Background: a robot's drive wheel is pressed to the floor by a coil spring round an upright post. This part closes the top of the post and holds the spring down.

Requirements, from the top end of the post:
- Post: 10 mm diameter, with an M5 thread 13 mm deep in its end.
- Spring: 32 mm outside, 2.5 mm wire, closed ends. Its upper end must be held 4 mm above the post's end, centred on the post.
- A rubber buffer on the post, 20 mm outside diameter, is pressed up against this part when the wheel rises fully.
- Upward force: 60 N at rest, 220 N at most, spring and buffer together.
- Indoor use, with damp floors.
- It comes off with a hex key to change the spring.
- 600 a year are needed.

Everything here is round and on one axis, so the seat is turned from free-cutting bar, drilled and parted off in one set-up, then zinc-plated against damp.

A spigot 4 mm long rests on the post and puts the flange, and with it the spring's end, at the height asked for. The spring is 27 mm inside; the spigot's 26 mm leaves 0.5 mm all round, and a 0.5 mm chamfer leads it in. Its underside also covers the whole 20 mm buffer.

The flange is 33 mm across, so the 32 mm spring rests on it fully, and 3 mm thick. The wire bears right beside the spigot, so there is hardly any bending. One M5 screw through the 5.5 mm bore holds the 220 N.

The part in CadQuery (millimetres):

```python
"""Spring seat. Z points up from the flange's underside; the post ends at z = -4."""

import cadquery as cq

LEAD_IN = 0.5
SEAT_D, SEAT_T, SEAT_SPIGOT_D, SEAT_SPIGOT, SEAT_BORE = 33, 3, 26, 4, 5.5

seat = (
    cq.Workplane("XY")
    .circle(SEAT_D / 2)
    .extrude(SEAT_T)
    .faces("<Z")
    .workplane()
    .circle(SEAT_SPIGOT_D / 2)
    .extrude(SEAT_SPIGOT)
    .faces("<Z")
    .edges()
    .chamfer(LEAD_IN)
    .faces("<Z")
    .workplane()
    .hole(SEAT_BORE)
)

result = seat
```
